- Side plate of a lifting arm's upper link; two make a box, 350 mm apart inside.
- Datum: the pivot at the column. The other pivot is 1,660 mm along. Turned bosses of 59.6 mm are welded in at both.
- A crossbeam at 670 mm takes the lifting cylinder, whose pin is 130 mm below the pivots' line. Thrust is at most 25 kN.
- The head and payload hang 4.5 kN on the far pivot, shared by both plates.
- Also welded between the plates: a cover from 44 to 50 mm above the line, and a bulkhead at 140 mm that reaches about 180 mm below it.
- A parallel link, 50 mm deep each side of its own line, runs beneath. The two lines close to 288 mm at full lift.
- Wet tunnels; 6 a year.

Bending peaks where the cylinder pushes: 4.5 kN x 0.99 m = 4.5 kN m. A straight bar 110 deep would carry that at about 110 MPa per pair of 10 mm plates, high for a link with welds across it. I give the plate a belly instead. Its lower edge drops to 195 below the line between 170 and 820 mm along, so it is 250 deep at the cylinder and works at about 22 MPa.

The belly also reaches past the cylinder's pin, and about as low as the bulkhead. At full lift it clears the lower link by 288 - 195 - 50 = 43 mm.

The top edge runs straight, 55 above the line, which leaves a 5 mm ledge for the cover's weld. Toward the head the plate tapers with the moment.

It is laser-cut from 10 mm S355 in one flat piece. The 60 mm holes only locate the bosses, which are bored after welding.

The part in CadQuery (millimetres):

```python
"""Upper link side."""

import math
import cadquery as cq

LINK = 1660
LINK_T = 10
UPPER_R = 55
BELLY = (170, 820, -155, 40)
BOSS_D = 60


def polar(center, radius, angle):
    return (
        center[0] + radius * math.cos(math.radians(angle)),
        center[1] + radius * math.sin(math.radians(angle)),
    )


def outline(*circles):
    """The outline drawn tight round circles (x, y, radius), taken anticlockwise."""
    runs = []
    for a, b in zip(circles, circles[1:] + circles[:1]):
        dx, dy = b[0] - a[0], b[1] - a[1]
        side = math.degrees(math.atan2(dy, dx) - math.acos((a[2] - b[2]) / math.hypot(dx, dy)))
        runs.append((side, polar(a, a[2], side), polar(b, b[2], side)))
    shape = cq.Workplane("XY").moveTo(*runs[0][1])
    for (side, _, end), (following, onward, _), c in zip(runs, runs[1:] + runs[:1], circles[1:] + circles[:1]):
        middle = polar(c, c[2], side + (following - side) % 360 / 2)
        shape = shape.lineTo(*end).threePointArc(middle, onward)
    return shape.close()


near, far, low, r = BELLY
result = (
    outline((0, 0, UPPER_R), (near, low, r), (far, low, r), (LINK, 0, UPPER_R))
    .pushPoints([(0, 0), (LINK, 0)])
    .circle(BOSS_D / 2)
    .extrude(LINK_T)
)
```
